Guests see this part first: it is the outer skin of a delivery robot's upper left door. Sizes are in mm; x forward, y left, z up from the floor under the drive axle.

- It continues the body's given oval surface, from the nose (x 241 at z 604) round to the flank.
- Neighbours: the right door, mirrored about y 0; a band whose top is at z 602; the screen's frame from z 950; a side cover, whose edge passes x 99 at z 604, x 89 at z 780 and x 123 at z 950.
- A fixed brow cuts into the top inner corner. Its edge runs from y 71 at z 914 to y 96 at z 950, with a 28 radius below.
- A latch strike with an M4 stud seats at (163.4, 101.4, 938) and points inward at 45 degrees in plan.
- A separate inner pan, bonded behind, carries the hinge arms and must be located.
- 200 N down on the open free edge passes into that pan.
- 3,000 a year.

A double-curved, white, visible surface at 3,000 a year calls for an injection moulding, in ABS with a 3 mm wall.

The skin turns from facing forward to facing sideways. I open the mould at 45 degrees between the two, so both ends release. The strike points the same way, so its boss, with a seat for an M4 insert, needs no slide.

Gaps are 2.4 mm between the doors, 3 mm to the side cover and about 2 mm to the band, the brow and the screen's frame. The edge round the brow has a bevel 9 mm wide and 1.3 mm deep.

Inside, two tongues 3 mm high guide the pan into place: one near the bottom, 35 mm long, and one beside the hinge, 200 mm long. They lie inside the pan's rim with about 0.8 mm of play and stop it only upward and toward the free edge, so they don't locate it by themselves. A fixture must hold the skin by its edges and the pan by its seats for the hinge arms until the bond holds. If the pan were pressed against the tongues instead, the skin would hang 0.8 mm low, with 1.2 mm to the band instead of 2. Both faces of each tongue lean by 0.6 degrees, so that it thins toward its tip and releases; if they leaned the other way by as much, each would be an undercut of about 0.03 mm. The skin has no stiffening ribs of its own: bonded to the pan it becomes a closed box, which takes the 200 N.

The part in FreeCAD (millimetres):

```python
"""Upper door left."""

import math
import FreeCAD as App
import Part
from FreeCAD import Vector

X, Y, Z = Vector(1, 0, 0), Vector(0, 1, 0), Vector(0, 0, 1)
FAR = 400  # past every outer face
WALL = 3
FULLNESS = 3.4  # exponent of the body's oval
BODY_ROWS = [(-263, 30, 263, 30, 223), (-270, 105, 270, 105, 231), (-274, 185, 273, 185, 236), (-275, 275, 269.5, 275, 238.3),
             (-273, 370, 262, 370, 239), (-270, 475, 253, 472, 239), (-266, 588, 243.5, 577, 239), (-260, 705, 234.5, 675, 239),
             (-252, 825, 226.5, 754, 238), (-229, 927, 219, 819, 234.5), (-187, 1001, 210, 870, 226), (-152, 1050, 197, 909, 214.5),
             (-124, 1077.5, 182, 938, 203.5), (-94, 1085.5, 169, 962, 195), (-66, 1087, 158, 983, 188), (-40, 1087.5, 148, 1002, 181)]
BAND_TOP, DOOR_TOP, BEZEL_Z = 602, 948, 950
LEAF_BEVEL = (9, 1.3)
DOOR_EDGE = [(125, 240), (112, 438), (103, 580), (96, 700), (92, 780), (93, 830), (101, 864), (113, 888), (123, 910), (128, 932), (126, 950)]
DECK_Z, TOP_DECK_Z = 594, 912  # upper faces
HINGE = (64, 216)
LEAF_PULL = 45
LOCK_LENGTH = 15
LOCK_HEIGHT = 26
STRIKE_T = 4
LOCK_FOOT = (150, 88, TOP_DECK_Z)  # on the top deck


def tan(degrees):
    return math.tan(math.radians(degrees))


def polar(radius, degrees):
    return radius * math.cos(math.radians(degrees)), radius * math.sin(math.radians(degrees))


def oval_radius(a, b, degrees, fullness=FULLNESS):
    c, s = polar(1, degrees)
    return (abs(c / a) ** fullness + abs(s / b) ** fullness) ** (-1 / fullness)


def oval(a, b, centre, along, count=40):
    """A superellipse of half axes a and b, as a wire."""
    unit = [polar(oval_radius(1, 1, 360 * k / count), 360 * k / count) for k in range(count)]
    points = [centre + along * (a * x) + Y * (b * y) for x, y in unit]
    curve = Part.BSplineCurve()
    curve.interpolate(Points=points, PeriodicFlag=True, Parameters=[float(k) for k in range(count + 1)])
    return Part.Wire([curve.toShape()])


def skin(inset=0):
    """The body's outer form, or the same so far inside it."""
    rows = [(Vector(xr, 0, zr), Vector(xf, 0, zf), half) for xr, zr, xf, zf, half in BODY_ROWS]
    sections = []
    for k, (rear, front, half) in enumerate(rows):
        below, above = rows[max(k - 1, 0)], rows[min(k + 1, len(rows) - 1)]
        along = (front - rear).normalize()
        up = along.cross(Y)
        rear = rear + along * (inset / (above[0] - below[0]).normalize().dot(up))
        front = front - along * (inset / (above[1] - below[1]).normalize().dot(up))
        half -= inset * math.hypot(1, 2 * (above[2] - below[2]) / (above[0] + above[1] - below[0] - below[1]).dot(up))
        sections.append(oval((front - rear).Length / 2, half, (rear + front) * 0.5, along))
    return Part.makeLoft(sections, True, False, False, 8)


def reach(at, way, form):
    """How far it is from a point inside to the skin."""
    return Part.makeLine(at, at + way * FAR).common(form).Length


def brow_region(grow, top):
    corner = Vector(0, 71 + grow / 2, 914 - grow)
    points = [Vector(0, 0, top), Vector(0, 0, corner.z), corner, Vector(0, 96 + 1.3 * grow + 0.7 * (top - BEZEL_Z), top)]
    region = Part.Face(Part.makePolygon(points + points[:1])).extrude(X * FAR)
    middle = corner + X * (FAR / 2)
    return region.makeFillet(28 + grow, [e for e in region.Edges if (e.CenterOfMass - middle).Length < 0.01])


LEAF_WAY = Vector(*polar(1, LEAF_PULL), 0)
STRIKE_SEAT = Vector(*LOCK_FOOT) + Z * LOCK_HEIGHT + LEAF_WAY * (LOCK_LENGTH + STRIKE_T)
LEAF_VIEW = App.Placement(Vector(*HINGE, 0), App.Rotation(Z, LEAF_PULL - 90))  # x across the leaf, y along the pull
INNER_WALL = 2
INNER_PLAY = 0.8  # between the pan's rim and the tongues' outer faces, which lean alike


def leaf_region():
    """Outline of the upper left door."""
    y0, y1 = 1.2, 300
    curve = Part.BSplineCurve()
    curve.interpolate([Vector(x, y0, z) for x, z in DOOR_EDGE])
    (xa, za), (xb, zb) = DOOR_EDGE[0], DOOR_EDGE[-1]
    rest = Part.makePolygon([Vector(xb, y0, zb), Vector(FAR, y0, BEZEL_Z), Vector(FAR, y0, 240), Vector(xa, y0, za)])
    region = Part.Face(Part.Wire([curve.toShape()] + rest.Edges)).extrude(Y * (y1 - y0))
    z0 = BAND_TOP + 2
    region = region.common(Part.makeBox(300, 280, DOOR_TOP - z0, Vector(0, 0, z0)))
    return region.cut(brow_region(2, 960))


def tongue(at, inward, run):
    """A plate along the pull, beside an edge of the inner panel; it thins toward its tip."""
    inset = INNER_WALL + INNER_PLAY
    tip, root = [(out, (out - 70) * tan(0.6)) for out in (30, 110)]
    points = [at + Y * out + inward * (inset - lean) for out, lean in (tip, root)]
    points += [at + Y * out + inward * (inset + 1.7 + lean) for out, lean in (root, tip)]
    plate = Part.Face(Part.makePolygon(points + points[:1])).extrude(run)
    return plate.transformed(LEAF_VIEW.toMatrix())


def leaf():
    """The outer skin. It shuts on an open gap, without a lip seal"""
    body = skin()
    inner = skin(WALL + 3)
    tongues = [tongue(Vector(100, 0, 605.5), Z, X * 35),  # guides the inner panel
               tongue(Vector(64, 0, DECK_Z + 50), X, Z * 200)]

    # Insert boss that stands from the skin to the strike's seat
    n = reach(STRIKE_SEAT, LEAF_WAY, body)
    boss = Part.makeCone(4.2, 4.2 + (n + 8) * tan(0.6), n + 8, STRIKE_SEAT, LEAF_WAY)

    # Seat of an M4 heat-set insert, cored on down to the wall; the insert's knurl and the plastic that it moves are left out
    depth = n - 5.5
    seat = Part.makeCylinder(2.5, 6.5, STRIKE_SEAT, LEAF_WAY)
    core = Part.makeCone(2.3, 2.3 - depth * tan(0.6), depth, STRIKE_SEAT, LEAF_WAY)

    door = leaf_region().cut(skin(WALL))
    door = door.fuse([t.cut(inner) for t in tongues] + [boss])
    door = door.common(body).cut(seat).cut(core).Solids[0]

    face = max(door.Faces, key=lambda f: f.Area)  # the outer one
    round_brow = [e for e in face.Edges if e.CenterOfMass.y < 100 and e.CenterOfMass.z > 900]
    # makeChamfer lays its first length on the first face that holds the edge
    first = door.ancestorsOfType(round_brow[0], Part.Face)[0]
    wide, deep = LEAF_BEVEL if first.isSame(face) else LEAF_BEVEL[::-1]
    return door.makeChamfer(wide, deep, round_brow)


result = leaf()
Part.show(result)
```
